Design the cover that closes the underside of a hobby servo and keeps its circuit board in place. Take z from the table the servo stands on; sizes in mm. The body above ends at z 5.8 with an outline of 41.3×20.3 and walls 1.3 thick, of which the inner half is cut back 0.9 high along the middle 30.4 of both long sides and the middle 9.4 of the +x end. The board, 37.6×17 with its corners cut out beyond x ±15.7, y ±5.2 to clear the screw posts, has its underside at z 3.0 and its top, at z 3.8, against pillars that hang from the body at x -13 and 2, y ±6.6; solder pins end at z 2.2, and pegs on two of the pillars at z 1.7. Four screws, ø2 with heads ø3.8×1.66, pass at x ±18.2, y ±7.7 into the housing; their heads may touch the table. At the -x end the neck of a lead grommet, 5.6 wide, reaches 1.4 below the joint; its flanges inside and outside the wall, 7.4 wide, reach 1.8 below it. It must survive a 1 m drop between -10 and 50 °C. Quantity: 200,000 a year.

The board needs holding without a screw of its own. Ledges rise from the side walls at the pillars' x positions to z 2.4 and stop 0.6 mm short of the board. A ridge 0.4 mm wide on each rises to z 3.2, 0.2 mm into it, and crushes as the case screws pull the cover up. That takes out the tolerance between cover, board and pillars: the board's thickness varies by about ±0.08 mm and the moulded heights of cover and pillars by about ±0.05 mm each, ±0.18 mm in all, so the ridges crush by 0.02 to 0.38 mm. Ridges only 0.04 mm into the board would leave a thin one up to 0.14 mm loose, held only by its solder pins.

The piece is a shallow ABS tray with a 1.0 mm floor, which leaves 0.8 mm under the solder pins and 0.3 mm under the pegs. Lips 0.6 mm thick and 0.8 mm high enter the body's cut-back walls with 0.05 mm of play and keep the outsides flush. Toward -x only the ends of the side lips stop the cover, after 0.2 mm.

Screw heads sit in open corner recesses at z 1.66, under solid posts, so the clamping force goes straight into the body and not through the floor. The floor's underside is at z 0.4, so the servo stands on its heads. All sides have draft and the mould parts at the rim; half of the grommet's notch is open there and needs no slide.

CAD program (CadQuery, mm):

```python
"""Bottom cover."""

import math
import cadquery as cq

CASE_L = 41.3
CASE_W = 20.3
CASE_R = 1.2
BASE_Z = 0.4
LOW_SEAM_Z = 5.8
DRAFT, DEEP_DRAFT, SHUT_OFF = 1.0, 0.55, 3.0
WALL = 1.3
LIP_T = 0.6
LIP_H = 0.8
LIP_L, LIP_W = 30.0, 9.0                            # the lips run between the corner posts
INNER_R = 0.4
SCREW_X, SCREW_Y, POST_R = 18.2, 7.7, 2.1
SCREW_HEAD_D = 3.8
SCREW_HEAD_H = 1.66
SCREW_CLEAR_D = 2.3
NOTCH_W, NOTCH_H = 5.6, 2.8                         # for the grommet, half on each side of the lower seam
PILLAR_XS = (-13.0, 2.0)
BEVEL_Z, BEVEL_IN = 2.3, 0.9
COVER_FLOOR_Z, POST_FOOT_R, POST_FOOT_Z = 1.4, 3.0, 2.7
LEDGE_L, LEDGE_Y = 1.0, 7.6                         # ledges hold the board up against the pillars
RIDGE_W, RIDGE_H = 0.4, 0.6                         # a crush ridge on each, so high up to the board's underside
CRUSH = 0.2                                         # and so far into it: board, pillars and cover vary by 0.18 in all
BOARD_Z = 3.0
GROMMET_X, GROMMET_Z = -CASE_L / 2, LOW_SEAM_Z
SCREWS = [(sx * SCREW_X, sy * SCREW_Y) for sx in (-1, 1) for sy in (-1, 1)]


def level(z):
    return cq.Workplane("XY", origin=(0, 0, z))


def case_plan(inset=0.0):
    """The case's outline at the lower seam, drawn in by inset."""
    return (
        cq.Sketch()
        .rect(CASE_L - 2 * inset, CASE_W - 2 * inset)
        .vertices()
        .fillet(max(CASE_R - inset, 0.5))
        .reset()
    )


def corner_plan(r):
    """Four corner fields, each with the radius r about a case screw."""
    return (
        cq.Sketch()
        .rarray(2 * (SCREW_X + r), 2 * (SCREW_Y + r), 2, 2)
        .rect(4 * r, 4 * r)
        .reset()
        .vertices()
        .fillet(r)
        .reset()
    )


def room_plan(inset, post_r=POST_R):
    """The room inside the walls, less the four corner posts."""
    return (
        cq.Sketch()
        .rect(CASE_L - 2 * inset, CASE_W - 2 * inset)
        .rarray(2 * (SCREW_X + post_r), 2 * (SCREW_Y + post_r), 2, 2)
        .rect(4 * post_r, 4 * post_r, mode="s")
        .reset()
        .vertices(cq.selectors.BoxSelector((-SCREW_X, -SCREW_Y, -1), (SCREW_X, SCREW_Y, 1)))
        .fillet(post_r)
        .reset()
    )


def grommet_notch():
    """The grommet's neck, cut through the end wall."""
    half = NOTCH_W / 2
    end = half - NOTCH_H / 2 * math.tan(math.radians(SHUT_OFF))
    return (
        cq.Workplane("YZ", origin=(GROMMET_X - 1, 0, GROMMET_Z))
        .polyline([
            (-half, 0), (-end, -NOTCH_H / 2), (end, -NOTCH_H / 2),
            (half, 0), (end, NOTCH_H / 2), (-end, NOTCH_H / 2),
        ])
        .close()
        .extrude(WALL + 2)
    )


def make_bottom_cover():
    lean = (LOW_SEAM_Z - BEVEL_Z) * math.tan(math.radians(DRAFT))
    bevel = math.degrees(math.atan2(BEVEL_IN, BEVEL_Z - BASE_Z))
    cover = level(LOW_SEAM_Z).placeSketch(case_plan()).extrude(BEVEL_Z - LOW_SEAM_Z, taper=DRAFT)
    cover = cover.union(level(BEVEL_Z).placeSketch(case_plan(lean)).extrude(BASE_Z - BEVEL_Z, taper=bevel))

    # Open corner recesses for the screw heads
    cover = cover.cut(
        level(SCREW_HEAD_H)
        .placeSketch(corner_plan(SCREW_HEAD_D / 2 + 0.1))
        .extrude(-SCREW_HEAD_H, taper=-SHUT_OFF)
    )

    # The tray, with feet round the posts and ledges under the board
    cover = cover.cut(
        level(LOW_SEAM_Z).placeSketch(room_plan(WALL)).extrude(POST_FOOT_Z - LOW_SEAM_Z, taper=DRAFT)
    )
    cover = cover.cut(
        level(POST_FOOT_Z)
        .placeSketch(room_plan(WALL + 0.2, POST_FOOT_R))
        .extrude(COVER_FLOOR_Z - POST_FOOT_Z, taper=DRAFT)
        .faces("<Z")
        .edges()
        .fillet(INNER_R)
    )
    ledge_y = (LEDGE_Y + CASE_W / 2 - WALL / 2) / 2
    ledges = [(x, sy * ledge_y) for x in PILLAR_XS for sy in (-1, 1)]
    for length, z, top in ((LEDGE_L, COVER_FLOOR_Z, BOARD_Z - RIDGE_H), (RIDGE_W, BOARD_Z - RIDGE_H, BOARD_Z + CRUSH)):
        cover = cover.union(
            level(z)
            .pushPoints(ledges)
            .rect(length, CASE_W / 2 - WALL / 2 - LEDGE_Y - (LEDGE_L - length) / 2)
            .extrude(top - z, taper=SHUT_OFF)
        )

    cover = cover.cut(
        level(SCREW_HEAD_H)
        .pushPoints(SCREWS)
        .circle(SCREW_CLEAR_D / 2)
        .extrude(LOW_SEAM_Z - SCREW_HEAD_H, taper=-DEEP_DRAFT)
    )

    # Lips along three walls at the lower seam
    lip_inset = WALL - LIP_T / 2
    cover = cover.union(
        level(LOW_SEAM_Z)
        .pushPoints([(0, CASE_W / 2 - lip_inset), (0, lip_inset - CASE_W / 2)])
        .rect(LIP_L, LIP_T)
        .extrude(LIP_H, taper=SHUT_OFF)
    )
    cover = cover.union(
        level(LOW_SEAM_Z)
        .center(CASE_L / 2 - lip_inset, 0)
        .rect(LIP_T, LIP_W)
        .extrude(LIP_H, taper=SHUT_OFF)
    )
    return cover.cut(grommet_notch())


result = make_bottom_cover()
```
